A drone's battery tray hangs between its four landing struts. This fitting holds one corner of the tray to one strut.

Datum: the strut's axis at the height of the tray's underside. The strut is a plain 16 mm tube, leaning 20° from vertical with its top toward the aircraft's middle. It can't be drilled. The tray is a level 2 mm plate, cut away to a radius of 12.5 mm round the datum. M3 screws come down through it 12.9 mm inboard, 11 mm fore and aft, and reach 4 mm below its underside.

The tray's share is 10 N at rest and 30 N in a hard landing. The fitting must slide along the strut for assembly and then stay put, outdoors and under vibration. We build 8,000 a year.

With no hole allowed in the strut, friction has to carry the tray. A 24 mm long sleeve with a 16 mm bore is slit along its whole outer side. Two M2.5 screws, 14 mm apart, close it. At 300 N each they can hold up to 2 x 600 x 0.2 = 240 N, which leaves room for creep against a 30 N landing. The 1.6 mm slit stays open. Lead-ins at both ends let the sleeve slide on, and nut pockets on both faces let the screws go in from either side.

A level ledge grows from the inner side and carries the tray from below. It is 4.5 mm thick, enough for M3 brass inserts 4 mm long.

PA6-GF30 is moulded with the parting through the slit. Two slides meet in the bore, and the insert holes are drilled afterwards, because they stand at 20° to the slides.

The part in CadQuery (millimetres):

```python
"""Tray clamp. z runs up the strut's axis and x points outward; the datum, at the tray's underside, is at z = 177.2. TRAY_Z and SKID_Z are heights above the ground."""

import math
import cadquery as cq

DRAFT = 1
PIN_DRAFT = 0.6
LEAD_IN = 0.5
M25_HOLE = 2.9
M3_INSERT_D = 4
LEG_D, SLEEVE_D = 16, 19.6
SPLAY, TRACK = 20, 315
SLIT = 1.6  # stays open when the screws are tight
PINCH_X, PINCH_W, PINCH_R = 11.5, 8, 4.5  # lugs; the width is between head and nut
TRAP_AF, TRAP_H = 5.1, 2  # a pocket on both faces of each pair of lugs, so that the M2.5 nut's whole hexagon is held on either side
TRAP_TURN = 30  # a flat faces the end of the lug, where the melt meets
CLAMP_FROM, CLAMP_TO, CLAMP_PINCHES = 169, 193, (174, 188)
LEDGE_T, LEDGE_R = 4.5, 4.5
CAP_D = 28
SKID_Z = CAP_D / 2
TRAY_Z = 180.5  # underside
TRAY_SCREW_X, TRAY_SCREW_DY = 84, 11


def tan(degrees):
    return math.tan(math.radians(degrees))


def both_sides(half):
    """A closed outline from its half at +y."""
    return [*half, *[(x, -y) for x, y in reversed(half) if y]]


def strut_x(z):
    """How far out the strut's axis lies at a height."""
    return TRACK / 2 - (z - SKID_Z) * tan(SPLAY)


LEDGE_HOLES = [(TRAY_SCREW_X, side * TRAY_SCREW_DY) for side in (1, -1)]
LEG = cq.Location((TRACK / 2, 0, SKID_Z), (0, -SPLAY, 0))


def level(z):
    """The level plane at a height of the frame, as a leg fitting sees it."""
    return cq.Plane(LEG.inverse * cq.Location((0, 0, z)))


def nut_trap(depth):
    """The pocket for an M2.5 nut, which bears at z = 0."""
    height = depth + 1
    corners = 1 / math.cos(math.radians(30))  # width over corners to width over flats
    return (
        cq.Workplane("XY")
        .polygon(6, TRAP_AF * corners)
        .workplane(offset=height)
        .polygon(6, (TRAP_AF + 2 * height * tan(DRAFT)) * corners)
        .loft(ruled=True)
        .rotate((0, 0, 0), (0, 0, 1), TRAP_TURN)
    )


def pinch_sleeve(start, end, slit_to, pinches, taper=0):
    """A sleeve for a strut, slit on its outer side between pairs of lugs, before the bore."""
    lugs = (
        cq.Workplane("XZ")
        .pushPoints([(PINCH_X - PINCH_R, z) for z in pinches])
        .slot2D(4 * PINCH_R, 2 * PINCH_R)
        .extrude(PINCH_W / 2 + TRAP_H, both=True, taper=DRAFT)
    )
    holes = (
        cq.Workplane("XZ")
        .pushPoints([(PINCH_X, z) for z in pinches])
        .circle(M25_HOLE / 2)
        .extrude(SLEEVE_D, both=True)
    )
    sleeve = (
        cq.Workplane("XY", origin=(0, 0, start))
        .circle((SLEEVE_D + tan(taper) * (end - start)) / 2)
        .extrude(end - start, taper=taper)
        .union(lugs)
        .cut(holes)
    )
    trap = nut_trap(TRAP_H).rotate((0, 0, 0), (1, 0, 0), 90)
    for z in pinches:
        pocket = trap.translate((PINCH_X, -PINCH_W / 2, z))
        sleeve = sleeve.cut(pocket).cut(pocket.mirror("XZ"))
    slit = cq.Workplane("XY", origin=(0, 0, start)).box(
        SLEEVE_D, SLIT, slit_to - start, centered=(False, True, False)
    )
    return sleeve.cut(slit)


def shelf(seat, half_plan, corner, thickness):
    """A slab under a level seat, with round outer corners; its underside rises toward both ends, for draft."""
    reach = max(y for x, y in half_plan)
    outline = both_sides(half_plan)
    plan = cq.Sketch().polygon([*outline, outline[0]]).vertices(">Y or <Y").fillet(corner)
    slab = cq.Workplane(seat).placeSketch(plan).extrude(-thickness - 1)
    rise = 2 * reach * tan(PIN_DRAFT)
    section = (
        cq.Workplane(cq.Plane(seat.origin, seat.yDir, seat.xDir))
        .polyline([
            (-2 * reach, 1),
            (-2 * reach, rise - thickness),
            (0, -thickness),
            (2 * reach, rise - thickness),
            (2 * reach, 1),
        ])
        .close()
        .extrude(TRACK)
    )
    return slab.intersect(section)


def leg_bore(diameter, mouth, end, through=False):
    """The seat of a 16 mm tube along z, with a lead-in at each open end."""
    way, r = math.copysign(1, end - mouth), diameter / 2
    far = [(r, end - way * LEAD_IN), (r + LEAD_IN, end)] if through else [(r, end)]
    return (
        cq.Workplane("XZ")
        .polyline([(0, mouth), (r + LEAD_IN, mouth), (r, mouth + way * LEAD_IN), *far, (0, end)])
        .close()
        .revolve(360, (0, 0, 0), (0, 1, 0))
    )


drilled = True

seat, reach, inner = level(TRAY_Z), TRAY_SCREW_DY + LEDGE_R, TRAY_SCREW_X - LEDGE_R
ledge = [(strut_x(TRAY_Z), LEG_D / 2), (TRAY_SCREW_X + LEDGE_R, reach), (inner, reach), (inner - tan(DRAFT) * reach, 0)]
clamp = (
    pinch_sleeve(CLAMP_FROM, CLAMP_TO, CLAMP_TO, CLAMP_PINCHES, PIN_DRAFT)
    .union(shelf(seat, ledge, LEDGE_R, LEDGE_T))  # carries the tray
    .cut(leg_bore(LEG_D, CLAMP_FROM, CLAMP_TO, through=True))
)
if drilled:
    clamp = clamp.cut(
        cq.Workplane(seat).pushPoints(LEDGE_HOLES).circle(M3_INSERT_D / 2).extrude(-LEDGE_T)
    )

result = clamp
```
